The last gear of a hobby robot's joint servo is also its output shaft: an 8-tooth pinion of module 0.6, on an axis 9.55 mm away, drives it at 2.875 to 1, and it gives 0.66 N m at peak and 0.22 N m for long spells, greased, 32,000 pieces a year. Measured down from the servo's face, it runs in a 6.48 mm bore from 0 to 1.7 mm, whose lower end is a collar 8.4 mm across hanging from a roof at 1 mm, and in a 3.78 mm bore from 10.6 to 11.9 mm; the pinion lies from 1.15 to 6.2 mm, the 14.45 mm wheel that is one with it from 6.2 to 8.65 mm, and a potentiometer's 2 mm D-shaft (flat 0.55 mm from the axis) comes up from below to 4.7 mm and must turn without play. Above the face, arms push onto a 20-tooth serration, 6 mm over its tips, 5.4 mm at its roots and 3.4 mm high, held by an M3 x 6 screw, and the user must see where the middle of the 270 degrees of travel is; there the D-shaft's flat faces the case's right side, seen from above with the case's long end toward the viewer.

The ratio gives 23 teeth. They take 660 / 6.48 = 102 N at peak, so the wheel gets all the width there is, 4.85 mm, and elliptical roots with a gentler notch than round ones.

Wheel, journals and serration are one moulding in glass-filled PBT, so no joint between them can slip. The journals are 6.4 and 3.7 mm, for 0.08 of play. A 9 mm recess lets the upper bearing's collar reach into the wheel, and its floor takes the upward thrust. The push of an arm going on is taken by the end of the 4.3 mm neck, which stands on the lower bearing and passes the pinion's own wheel by 0.18 mm. A groove 2.5 mm deep in the underside evens the wall thickness. The D-hole is 0.02 tight on the potentiometer's shaft.

A diaphragm in the shaft's end is the gate, which keeps weld lines out of the teeth. Drilling the screw's hole removes it. That hole is 2.65 mm, wide for an M3 thread in resin, because a tighter screw would swell the journal in its bore. A 0.2 mm deep mark on the end shows the middle of the travel.

The model, in CadQuery:

```python
"""Output gear. Drilling the horn screw's hole takes the gate away, so that no vestige stands under a horn or arm.

z = 0 is the middle of the servo's case, 13 mm below its face, and +z points up out of the face; the case's long end lies toward -y.
"""

import math
import cadquery as cq

DRAFT = 0.5
PILOT_3 = 2.4
PILOT_3_GEAR = 2.65  # M3 in the output gear, whose journal a tighter screw would swell
FACE = 13  # half the case's width, and half its thickness
ROOF, DECK_TOP, DECK_UNDER = 11.3, 2.4, 1.1  # gear chamber
ROOF_COLLAR = 8.4
COLLAR_ROOM = 0.3
SPLINE_D, SPLINE_ROOT, SPLINE_TEETH, SPLINE_H = 6, 5.4, 20, 3.4
JOURNAL_D, STEM_D, SHOULDER_D = 6.4, 3.7, 4.3  # the output gear's two plain bearings and its thrust shoulder
GRIP = 0.02
POT_SHAFT = 2
POT_FLAT = 0.55
POT_GRIP = (4.8, 8.3)  # where the output gear grips the potentiometer's shaft
MODULE, PINION, WHEEL, CENTRES = 0.6, 8, 23, 9.55
LOW, HIGH = 7, 11.85  # the wheel's faces
SHIFT, PINION_TIP, WHEEL_TIP, BLEND = 0.45, 1.35, 0.9, 0.7  # the pinion's shift, both addenda and the height of the wheel's elliptical root in modules
PRESSURE, TIP_GAP = math.radians(20), 0.25  # the gap in modules
BACKLASH, END_PLAY = 0.04, 0.05
OUTPUT_CORE = (5.2, 9, 2.5)  # the groove that evens the output wheel's walls: inside, outside, depth
SHAFT_PILOT, SHAFT_MOUTH, DIAPHRAGM = 6.6, 3, 1.2  # depth and countersink of the horn screw's hole, and the gate that spans it in the output gear until it is drilled


def turned(*points):
    """A solid of revolution about the z axis, from (radius, z) points."""
    return cq.Workplane("XZ").polyline(points).close().revolve(360, (0, 0, 0), (0, 1, 0))


def disc(d, z0, z1):
    return cq.Workplane("XY", origin=(0, 0, z0)).circle(d / 2).extrude(z1 - z0)


def lead_in(d, z, size):
    """A chamfer at the mouth of a bore that runs up from z."""
    top = z + size + 0.1
    return turned((0, z), (d / 2 + size, z), (d / 2 - 0.1, top), (0, top))


def polar(radius, degrees):
    return radius * math.cos(math.radians(degrees)), radius * math.sin(math.radians(degrees))


def elliptical_root(base, root, foot, middle, half_gap):
    """An ellipse that touches the root circle at the angle middle, and runs tangent into both flanks at the radius foot."""
    chord, half_width = polar(foot, half_gap)
    apex = chord - half_width / math.tan(math.acos(base / foot) + math.radians(half_gap))
    ratio = (chord - root) / (root - apex)
    radial = (chord - root) / (1 - ratio)
    across = half_width / math.sqrt(1 - ratio**2)
    sweep = math.degrees(math.acos(ratio))
    return cq.Edge.makeEllipse(
        radial,
        across,
        pnt=cq.Vector(*polar(root + radial, middle)),
        dir=cq.Vector(0, 0, 1),
        xdir=cq.Vector(*polar(1, middle)),
        angle1=180 - sweep,
        angle2=180 + sweep,
    )


def involute(module, teeth, shift, addendum, dedendum, blend):
    """A spur gear's outline with a tooth on +x; its roots are elliptical and blend modules high."""
    pitch = module * teeth / 2
    base, tip, root = pitch * math.cos(PRESSURE), pitch + module * addendum, pitch - module * dedendum
    unwound = lambda r: math.tan(math.acos(min(base / r, 1))) - math.acos(min(base / r, 1))
    thick = module * (math.pi / 2 + 2 * shift * math.tan(PRESSURE)) - BACKLASH / 2
    half = lambda r: math.degrees(thick / (2 * pitch) + unwound(pitch) - unwound(r))
    foot = max(root + blend * module, base)
    flank, edges = (foot, (foot + tip) / 2, tip), []
    step = 360 / teeth
    for k in range(teeth):
        at = k * step
        up = [cq.Vector(*polar(r, at - half(r))) for r in flank]
        down = [cq.Vector(*polar(r, at + half(r))) for r in flank[::-1]]
        edges += [
            cq.Edge.makeThreePointArc(*up),
            cq.Edge.makeLine(up[2], down[0]),
            cq.Edge.makeThreePointArc(*down),
            elliptical_root(base, root, foot, at + step / 2, step / 2 - half(foot)),
        ]
    return cq.Wire.assembleEdges(edges)


def wheel_outline():
    """The wheel takes the shift that the centre distance leaves."""
    teeth = PINION + WHEEL
    working = math.acos(MODULE * teeth / 2 * math.cos(PRESSURE) / CENTRES)
    shifts = teeth * (math.tan(working) - working - math.tan(PRESSURE) + PRESSURE) / (2 * math.tan(PRESSURE))
    dedendum = PINION_TIP + TIP_GAP - (CENTRES / MODULE - teeth / 2)  # clears the pinion's addendum
    return involute(MODULE, WHEEL, shifts - SHIFT, WHEEL_TIP, dedendum, BLEND)


def spline_shaft():
    """The serrated shaft end above the servo's face."""
    half_pitch = 180 / SPLINE_TEETH
    points = [polar((SPLINE_ROOT if k % 2 else SPLINE_D) / 2, k * half_pitch) for k in range(2 * SPLINE_TEETH)]
    shaft = cq.Workplane("XY", origin=(0, 0, FACE)).polyline(points).close().extrude(SPLINE_H)
    r, z = SPLINE_D / 2, end - 0.3
    return shaft.cut(turned((r + 0.1, z), (r + 0.5, z), (r + 0.5, z + 1), (r - 0.9, z + 1)))


def flatted(play, z0, z1, z2):
    """The potentiometer's D-shaft, straight from z0 to z1 and narrowing by the mould's draft from there to z2."""
    r, flat, narrowing = (POT_SHAFT + play) / 2, POT_FLAT + play / 2, (z2 - z1) * slope
    side = (
        cq.Workplane("XZ")
        .polyline([(-2, z0), (flat, z0), (flat, z1), (flat - narrowing, z2), (-2, z2)])
        .close()
        .extrude(2, both=True)
    )
    return turned((0, z0), (r, z0), (r, z1), (r - narrowing, z2), (0, z2)).intersect(side)


slope = math.tan(math.radians(DRAFT))
shoulder, foot, end = DECK_TOP + END_PLAY / 2, DECK_UNDER + 0.1, FACE + SPLINE_H

gear = cq.Workplane("XY").add(wheel_outline()).toPending().extrude(HIGH - LOW).translate((0, 0, LOW))
gear = gear.cut(disc(ROOF_COLLAR + 2 * COLLAR_ROOM, ROOF - END_PLAY, HIGH))  # its floor is the thrust face
gear = gear.union(disc(JOURNAL_D, ROOF - END_PLAY, FACE)).union(spline_shaft())

# origin mark: it points along +x in the middle of the 270 degrees
gear = gear.cut(
    cq.Workplane("XY", origin=(0, 0, end)).center(SPLINE_D / 2, 0).rect(SPLINE_D - PILOT_3, 0.5).extrude(-0.2)
)

inside, outside, depth = OUTPUT_CORE
gear = gear.cut(
    turned(
        (inside / 2, LOW),
        (outside / 2, LOW),
        (outside / 2 - depth * slope, LOW + depth),
        (inside / 2 + depth * slope, LOW + depth),
    )
)

# thrust shoulder and stem
gear = gear.union(
    turned(
        (0, LOW),
        (SHOULDER_D / 2, LOW),
        (SHOULDER_D / 2 - (LOW - shoulder) * slope, shoulder),
        (STEM_D / 2, shoulder),
        (STEM_D / 2, foot + 0.2),
        (STEM_D / 2 - 0.2, foot),
        (0, foot),
    )
)

# the potentiometer's hole, on a tapered core pin; its diameter holds at half depth
bore_r, taper = (POT_SHAFT + 0.1) / 2, (POT_GRIP[0] - foot) * slope / 2
gear = (
    gear.cut(turned((0, foot), (bore_r + taper, foot), (bore_r - taper, POT_GRIP[0]), (0, POT_GRIP[0])))
    .cut(lead_in(POT_SHAFT + 0.1, foot, 0.2))
    .cut(flatted(-GRIP, POT_GRIP[0], POT_GRIP[1] + 0.3, end - DIAPHRAGM))
    .cut(lead_in(2 * POT_FLAT, POT_GRIP[0], POT_SHAFT / 2 - POT_FLAT - GRIP))
)

# the horn screw's hole, which ends in the drill's point
pilot_r, floor = PILOT_3_GEAR / 2, end - SHAFT_PILOT
gear = gear.cut(
    turned(
        (0, floor - pilot_r / math.tan(math.radians(59))),
        (pilot_r, floor),
        (pilot_r, end - (SHAFT_MOUTH / 2 - pilot_r)),
        (SHAFT_MOUTH / 2, end),
        (0, end),
    )
)

result = gear
```
